In each belt drive of a dispensing robot, a screw draws the idler's sliding block outward to tension the belt. The screw's head needs a fixed abutment. Datum: the flat bed, and the midpoint between two M4 threads in it, 20 mm apart across the belt.

- The bed is 8 mm thick at the threads, which run right through it.
- The M4 tension screw runs along the belt, over the midpoint, 12.5 mm from the bed.
- The sliding block comes within 5 mm of the line through the two threads.
- On the other side a wall stands 9 mm from that line; the tension screw's 4 mm head must fit before it. A 6.6 mm hole in the wall, in line with the screw, lets a key reach it.
- Load: 100 N while the belt is set; up to 380 N in work if the block's own lock screws slip.
- Dry, indoors.
- 600 a year, two in each robot.

Space along the belt decides the shape: 5 mm on one side, and 9 mm less a 4 mm screw head on the other. A block 8 mm thick, centred on the threads, leaves 1 mm at each side. It is milled from 6061, since 600 small blocks a year justify no tool.

The block is 30 mm wide and 17 mm high. Two 4.5 mm holes run through its height, so M4 × 25 screws clamp all of it and still reach 8 mm into the bed. The tension screw passes between them through a plain hole; the thread it pulls on is in the sliding block.

The screw's pull tries to tip the anchor over its edge, 4 mm from the fixing screws. At 380 N they see 380 × 12.5 / 4 = 1,190 N together, or about 600 N each, which M4 screws can hold. At the setting load it is about 160 N each.

The model, in FreeCAD:

```python
"""Tension anchor. The bed's face is z = 0, with the midpoint of its threads at the origin; the block stands on it toward -Z, and X runs along the belt."""

import FreeCAD as App
import Part
from FreeCAD import Vector

UP = Vector(0, 0, 1)
RIGHT = Vector(1, 0, 0)
SIDES = (-1, 1)
CLEARANCE = {3: 3.4, 4: 4.5, 5: 5.5, 6: 6.6, 8: 9.0}
BEARING_608 = (8, 12.5, 22, 7)
TENSIONER_W = 30
TENSIONER_T = 8
LOCK_V = 10
ANCHOR_H = 17
IDLER_LIP = 1.5
IDLER_SLEEVE_L = 8
TENSION_W = IDLER_LIP + BEARING_608[3] + IDLER_SLEEVE_L / 2

anchor = Part.makeBox(TENSIONER_T, TENSIONER_W, ANCHOR_H, Vector(-TENSIONER_T / 2, -TENSIONER_W / 2, -ANCHOR_H))
uprights = [e for e in anchor.Edges if abs(e.CenterOfMass.z + ANCHOR_H / 2) < 1e-6]
anchor = anchor.makeFillet(1, uprights)

holes = [Part.makeCylinder(CLEARANCE[4] / 2, ANCHOR_H, Vector(0, s * LOCK_V, -ANCHOR_H), UP) for s in SIDES]
holes.append(Part.makeCylinder(CLEARANCE[4] / 2, TENSIONER_T, Vector(-TENSIONER_T / 2, 0, -TENSION_W), RIGHT))
anchor = anchor.cut(holes)

result = anchor
Part.show(result)
```
